- Purpose: to hold a slim mast upright on a drone's top plate. The mast carries a satellite receiver.
- Mast: a carbon tube, 5 mm outside and 182 mm long, with a light plastic head on top. It comes up through an 11 mm hole in the plate.
- Plate: 3 mm thick. Here it is a tongue 56 mm wide, whose rear edge lies 8 mm behind the mast's axis.
- Two M3 screws pass the plate, 22 mm to each side of the axis.
- The mast is shaken in flight and at landings, and gets knocked in the van.
- 300 a year.

The tube is long and thin, so its foot has to hold it over some length and spread the tilting load on the plate. A collar 9 mm high gives the epoxy about 3.14 x 5 x 9 = 141 mm² of tube to hold. Its bore is 5.1 mm, which leaves a thin film of bond. At 11 mm outside, the collar's wall is about 3 mm.

The flange is 54 x 14 mm with round ends. It covers the plate's hole, takes both screws 44 mm apart, and stays 1 mm inside the tongue's rear edge. It is 2.5 mm thick.

Collar and flange are milled as one piece from flat aluminium bar, since a joint between them would sit where the mast levers most. The part is then turned over and faced. The collar's upper edges are chamfered 0.6 mm, which also leads the tube and its adhesive in.

CAD program (CadQuery, mm):

```python
"""Mast foot. The mast is bonded into its collar, and two screws hold it on the top plate."""

import cadquery as cq

M3_CLEAR = 3.2
LEAD_IN = 0.3
MAST_Y = 146
MAST_D = 5
MAST_SCREW_X = 22
FLANGE, COLLAR_OD, COLLAR_H = (54, 14, 2.5), 11, 9
MAST_SCREWS = [(x, MAST_Y) for x in (-MAST_SCREW_X, MAST_SCREW_X)]

foot = (
    cq.Workplane("XY")
    .slot2D(*FLANGE[:2])
    .extrude(FLANGE[2])
    .union(cq.Workplane("XY").circle(COLLAR_OD / 2).extrude(COLLAR_H))
    .faces(">Z")
    .workplane(origin=(0, 0, 0))
    .hole(MAST_D + 0.1)
    .faces(">Z")
    .edges()
    .chamfer(2 * LEAD_IN)
    .faces(">Z")
    .workplane(origin=(0, 0, 0))
    .pushPoints([(x, 0) for x, y in MAST_SCREWS])
    .hole(M3_CLEAR)
)

result = foot
```
